Two spur stages of a greased, sealed actuator meet in this part, which also serves as its holding brake: it turns at up to 540 rpm on a fixed 5 mm hardened pin while a spring presses it with about 89 N on a fixed bronze disc, 24 mm across. Measured forward from the disc's face, a 15-tooth pinion (module 0.7, shift +0.4, 21.35 mm away) drives it from 0 to 8 mm, and it drives a 50-tooth wheel (module 0.8, shift −0.4, 25.2 mm away) from 8 to 18 mm, which a pull moves an estimated 0.85 mm forward; a 16 mm washer lies behind that wheel on its axis. The spring, 13 mm long when free and 29.7 N/mm stiff, stands on a 9 mm washer, 1 mm thick, against a wall at 30 mm; output torque is 0.6 N m, 1.5 N m in a jam, and 20,000 are needed yearly.

The centre distances fix the teeth: 46 at module 0.7 for the driven wheel and 13 at module 0.8 for the pinion. Both are spur gears and stack in two levels, so they are pressed and sintered as one piece, and no joint has to carry the torque between them. Hardening protects the teeth and the brake face. The bore is ground to 5.04 mm to run on the pin.

Thirteen teeth would be undercut, so the pinion is shifted by +0.4. That leaves 2 mm of metal between tooth root and bore, and a 9 mm core for the spring's washer to stand on. The pinion is 12 mm long, 1 mm more than its mate at each end, so the teeth stay fully engaged when a pull shifts the wheel.

The large wheel's flat rear face is the brake surface, and the 24 mm disc lies inside its 29.9 mm root circle. The length of 19 mm leaves the spring 10 mm, and 3 mm × 29.7 N/mm gives the 89 N.

CAD program (CadQuery, mm):

```python
"""Cluster gear."""

import cadquery as cq
from math import acos, cos, degrees, pi, radians, sin, tan


class Stage:
    def __init__(self, module, pinion, wheel, width):
        self.module, self.pinion, self.wheel, self.width = module, pinion, wheel, width


SECOND = Stage(0.7, 15, 46, 7)
THIRD = Stage(0.8, 13, 50, 10)
PRESSURE_ANGLE, SHIFT, BACKLASH, OVERHANG = 20, 0.4, 0.15, 1
SHAFT_D = 5
BUSH_PLAY = 0.04
CLUSTER_L = SECOND.width + THIRD.width + 2 * OVERHANG


def polar(r, angle):
    return r * cos(radians(angle)), r * sin(radians(angle))


def toothed(module, teeth, shift, z=0):
    """A spur gear's outline, with one tooth on +X; each flank is an arc through three points of its involute."""
    alpha, pitch = radians(PRESSURE_ANGLE), module * teeth / 2
    base, tip, root = pitch * cos(alpha), pitch + module * (1 + shift), pitch - module * (1.25 - shift)
    thickness = module * (pi / 2 + 2 * shift * tan(alpha)) - BACKLASH / 2
    start = max(base, root + 0.1 * module)
    middle = (start + tip) / 2

    def flank(r, side, turn):
        roll = acos(base / max(r, start))
        return polar(r, turn + side * degrees(thickness / (2 * pitch) + tan(alpha) - alpha - tan(roll) + roll))

    outline = cq.Workplane("XY", origin=(0, 0, z)).moveTo(*flank(start, -1, 0))
    for turn in (360 * k / teeth for k in range(teeth)):
        outline = (
            outline
            .threePointArc(flank(middle, -1, turn), flank(tip, -1, turn))
            .threePointArc(polar(tip, turn), flank(tip, 1, turn))
            .threePointArc(flank(middle, 1, turn), flank(start, 1, turn))
            .threePointArc(polar(root, turn + 180 / teeth), flank(start, -1, turn + 360 / teeth))
        )
    return outline.close()


def pinion_teeth(stage, z, length):
    return toothed(stage.module, stage.pinion, SHIFT, z).extrude(length)


def wheel_teeth(stage):
    return toothed(stage.module, stage.wheel, -SHIFT).extrude(stage.width)


result = (
    wheel_teeth(SECOND)
    .union(pinion_teeth(THIRD, SECOND.width, CLUSTER_L - SECOND.width))
    .faces(">Z")
    .workplane(origin=(0, 0, 0))
    .hole(SHAFT_D + BUSH_PLAY)
)
```
